This half closes a toy's gear case over motor and gears, all lying in the back half. Datum: x from the toy's middle, z from the floor, y forward, in mm.

- Back half: rim at y 12, x ±27.8, z 46.8 to 102.6. Screws (2.3): (0, 50.2), (-24.4, 75), (24.4, 99.2). Peg holes, 2.1 under a 45 degree lead-in 0.4 deep: (0, 72), (4, 99.4).
- Two cranks at (±12.5, 62): gear face y 7.2, 5 mm trunnion to y 13.3.
- Clutch shaft (12.5, 77.2): 2 mm, ends at y 22.3; 5.2 collar to y 19.6. Its wheel, 21 across at y 8.8 to 11, turns close beside a crank's bearing and rides 0.5 forward when the clutch slips.
- Crown gear (12.5, 89.9): 17.4 across to y 16.5, hub to y 16.9; fixed 2 mm pin to y 20.
- Motor: 20.1 x 15.1 x 25, along x at y 12, z 89.9, front face x -1; bosses 6.15 and 10; terminals at x -22.5, 7 apart, facing forward.
- The switch begins at y 24.5.
- Crank torque 30 mN m. 100,000 a year.

Four shafts and the motor must find their seats at once as this half goes on. So every bore has a lead-in, deepest at the long clutch shaft: 0.8 mm. Two pegs, 3.5 mm long, guide the halves together.

The split at y 12 runs through the motor's axis, so two saddles and a wall in each half hold the can without clips. A flat plate 1.5 mm thick covers the cranks. A hood rises to y 21.4 only over the motor, crown gear and clutch, which stand taller, and a short boss carries the clutch shaft's bearing on to y 22.4.

The bearing posts also set the end play. The crank posts end at y 7.4 and the crown gear's at y 17.1, each 0.2 mm from its gear.

ABS, moulded and pulled along y, is good enough for greased bores at this torque. Most inside corners are rounded. Still sharp are the roots of the pegs, of the stub that carries the upper peg and of the clutch shaft's boss, and the corners where saddles and wall meet the hood's sides. These must be rounded too, by 0.3 mm; at the pegs, the lead-ins of their holes leave room for it. A window of 5.4 x 11 mm lets the terminals be soldered after closing.

The model, in CadQuery:

```python
"""Case front."""

import math
import cadquery as cq

THIN = 1.5
DRAFT = 1.0
RIB_DRAFT = 0.7
CORNER, ROOT = 0.75, 0.4  # inside radii: between two walls, and at the root of a rib or boss
CLEAR = 2.5
BOSS = 4.6
MODULE = 0.5
SHIFT = 0.3
PINION_TEETH = 10
CLUTCH_TEETH = 40
CRANK_TEETH = 50
MESH_PLAY = 0.05
PIN = 2.0
PIN_RUN = 2.1


def centres(a, b, shift=SHIFT):
    return MODULE * ((a + b) / 2 + shift) + MESH_PLAY


AXIS_X, CRANK_Z = centres(CRANK_TEETH, CRANK_TEETH, 0) / 2, 62
CLUTCH_Z = CRANK_Z + centres(CRANK_TEETH, PINION_TEETH)
MOTOR_Z = CLUTCH_Z + centres(CLUTCH_TEETH, PINION_TEETH)
CRANKS = [(s * AXIS_X, CRANK_Z) for s in (1, -1)]
CLUTCH, CROWN = (AXIS_X, CLUTCH_Z), (AXIS_X, MOTOR_Z)
TRUNNION = 5
CASE_SPLIT = 12
CASE_ROOF = 19.9
CASE_FRONT = 21.4
CASE_HALF, CASE_BOTTOM, CASE_TOP, HOOD_CORNER = 27.8, 46.8, 102.6, 0.6  # the radius inside the hood just clears the motor's end
CASE_SCREWS, CASE_PEGS = [(0, 50.2), (-24.4, 75), (24.4, 99.2)], [(0, 72), (4, 99.4)]
CRANK_Y = (4.5, 7.2)
CROWN_Y = (8.4, 15.3, 16.5)
SHAFT_Y = (2.7, 22.3)
LEAD = 0.3
FUNNEL = 0.8
MOTOR_X, MOTOR_D, MOTOR_FLAT, MOTOR_L, MOTOR_NOSE, MOTOR_TAIL = -1.0, 20.1, 15.1, 25, 6.15, 10  # FA-130
TERMINAL_X = -22.5
TERMINAL_GAP = 7


def tan(degrees):
    return math.tan(math.radians(degrees))


def at_y(y):
    """A sketch plane across y, with x and z as its coordinates."""
    return cq.Workplane("XZ", origin=(0, y, 0))


def rounds(places, y0, y1, d, draft=0.0):
    """Posts or holes along y: d across at y0, and wider by the draft toward y1."""
    length = abs(y1 - y0)
    start, way = cq.Vector(0, 0, 0), cq.Vector(0, 0, math.copysign(1, y0 - y1))
    if draft:
        post = cq.Solid.makeCone(d / 2, d / 2 + length * tan(draft), length, start, way)
    else:
        post = cq.Solid.makeCylinder(d / 2, length, start, way)
    return at_y(y0).pushPoints(places).eachpoint(lambda loc: post.moved(loc), True)


def funnels(places, mouth, way, d, deep=LEAD):
    """Lead-ins at 45 degrees to holes along y, which run from their mouth that way."""
    return rounds(places, mouth + way * (deep + 0.1), mouth, d - 0.2, 45)


def pegs(places, tip, root, d, draft):
    """Posts along y with a lead-in at the tip."""
    shoulder = tip + math.copysign(LEAD, root - tip)
    return rounds(places, tip, shoulder, d - 2 * LEAD, 45).add(rounds(places, shoulder, root, d, draft))


def ribs(places, y0, y1, wide, high, draft=RIB_DRAFT):
    """Ribs along y: wide by high at y0, and larger by the draft toward y1."""
    grow = 2 * abs(y1 - y0) * tan(draft)
    rib = (
        cq.Workplane("XY")
        .rect(wide, high)
        .workplane(offset=y0 - y1)
        .rect(wide + grow, high + grow)
        .loft()
        .val()
    )
    return at_y(y0).pushPoints(places).eachpoint(lambda loc: rib.moved(loc), True)


def flat_at(body, y):
    """The largest flat face that lies across y there."""
    return body.faces("|Y").filter(lambda f: abs(f.Center().y - y) < 0.01).sort(lambda f: f.Area())[-1]


def feet(body, y):
    """The edges round all that stands free on that face."""
    return body.newObject([e for w in flat_at(body, y).val().innerWires() for e in w.Edges()])


def case_outline(inset=0.0):
    return (
        cq.Sketch()
        .push([(0, (CASE_TOP + CASE_BOTTOM) / 2)])
        .rect(2 * (CASE_HALF - inset), CASE_TOP - CASE_BOTTOM - 2 * inset)
        .reset()
        .vertices("<Y")
        .fillet(CRANK_Z - CASE_BOTTOM - inset)
        .reset()
        .vertices(">Y")
        .fillet(3 - inset)
        .reset()
    )


def hood_outline(inset=0.0):
    """The hood over motor, crown gear and clutch spring."""
    left, right, low, top = -CASE_HALF + 0.2 + inset, AXIS_X + 10.7 - inset, MOTOR_Z - 11.8 + inset, CASE_TOP - 0.2 - inset
    points = [
        (left, low), (AXIS_X - 5.4 + inset, low), (AXIS_X - 5.4 + inset, CLUTCH_Z - 5.4 + inset), (AXIS_X + 5.4 - inset * 0.6, CLUTCH_Z - 5.4 + inset),
        (right, MOTOR_Z - 4), (right, MOTOR_Z + 4 - inset * 0.4), (AXIS_X + 3 - inset * 0.4, top), (left, top),
    ]
    return cq.Sketch().polygon(points + points[:1]).vertices().fillet(2.6 - inset).reset()


def hood(y, inset, rise):
    """The hood's drafted body, from the case's split to y."""
    end = hood_outline(inset + rise).moved(cq.Location(cq.Vector(0, 0, CASE_SPLIT - y)))
    return at_y(CASE_SPLIT).placeSketch(hood_outline(inset), end).loft()


def motor_cradle(y):
    """Two saddles and a wall that carry the motor, from the case's split to y."""
    saddles = ribs([(x, MOTOR_Z + 0.6) for x in (MOTOR_X - 5, MOTOR_X - 16)], CASE_SPLIT, y, 1.1, MOTOR_D + 2.8)
    return saddles.add(ribs([(MOTOR_X + 0.85, MOTOR_Z + 1.6)], CASE_SPLIT, y, 1.3, MOTOR_D + 0.6))


def motor_room():
    """The seats of the motor's can and of its two bosses."""
    seat = cq.Workplane("YZ", origin=(MOTOR_X, CASE_SPLIT, MOTOR_Z))
    can = cq.Sketch().circle(MOTOR_D / 2 + 0.04).rect(MOTOR_FLAT + 0.08, 2 * MOTOR_D, mode="i")
    room = seat.placeSketch(can).extrude(-MOTOR_L)
    for d, length in ((MOTOR_NOSE, 3), (MOTOR_TAIL, -MOTOR_L - 4)):
        room = room.union(seat.circle(d / 2 + 0.03).extrude(length))
    return room


def make_case_front():
    lid, rise = CASE_SPLIT + THIN, (CASE_FRONT - CASE_SPLIT) * tan(RIB_DRAFT)
    body = at_y(lid).placeSketch(case_outline(-3)).extrude(THIN)
    body = body.union(hood(CASE_FRONT, 0, rise))
    body = feet(body, lid).fillet(CORNER)
    body = flat_at(body, CASE_FRONT).edges().fillet(HOOD_CORNER + THIN)
    body = body.union(rounds(CRANKS, CRANK_Y[1] + 0.2, CASE_SPLIT, 8.8, RIB_DRAFT))  # bearings, whose ends keep the cranks in
    body = feet(body, CASE_SPLIT).fillet(ROOT)
    body = body.intersect(at_y(CASE_FRONT).placeSketch(case_outline(0.08)).extrude(CASE_FRONT))
    body = body.cut(hood(CASE_ROOF, THIN - 0.1, rise))
    body = flat_at(body, CASE_ROOF).edges().fillet(HOOD_CORNER)

    # what stands under the hood
    inner = at_y(CASE_ROOF).placeSketch(case_outline(-3)).extrude(-THIN / 2)
    inner = inner.union(rounds([CROWN], CROWN_Y[2] + 0.6, CASE_ROOF, BOSS, RIB_DRAFT))
    inner = inner.union(motor_cradle(CASE_ROOF))
    inner = feet(inner, CASE_ROOF).fillet(ROOT)
    inner = inner.intersect(at_y(CASE_SPLIT).placeSketch(hood_outline(THIN - 0.4)).extrude(CASE_SPLIT - CASE_FRONT))

    return (
        body.union(inner)
        .union(rounds([CLUTCH], SHAFT_Y[1] + 0.1, CASE_FRONT, BOSS, RIB_DRAFT))
        .union(rounds(CASE_PEGS[1:], CASE_SPLIT, CASE_ROOF, 3, RIB_DRAFT))
        .union(pegs(CASE_PEGS, CASE_SPLIT - 3.5, CASE_SPLIT, PIN - 0.1, DRAFT))
        .cut(motor_room())
        .cut(rounds(CRANKS, lid, CRANK_Y[1], TRUNNION + 0.2, RIB_DRAFT))
        .cut(rounds([CLUTCH], CASE_ROOF, SHAFT_Y[1] + 0.1, PIN_RUN))
        .cut(rounds([CROWN], CASE_SPLIT, CASE_ROOF + 0.2, PIN + 0.04))
        .cut(funnels(CRANKS, CRANK_Y[1] + 0.2, 1, TRUNNION + 0.35, FUNNEL / 2))
        .cut(funnels([CLUTCH], CASE_ROOF, 1, PIN_RUN, FUNNEL))
        .cut(funnels([CROWN], CROWN_Y[2] + 0.6, 1, PIN + 0.04, FUNNEL / 2))
        .cut(rounds(CASE_SCREWS, CASE_SPLIT, lid, CLEAR))
        .cut(at_y(CASE_ROOF).center(TERMINAL_X, MOTOR_Z).rect(5.4, TERMINAL_GAP + 4).extrude(CASE_ROOF - CASE_FRONT))
    )


result = make_case_front()
```
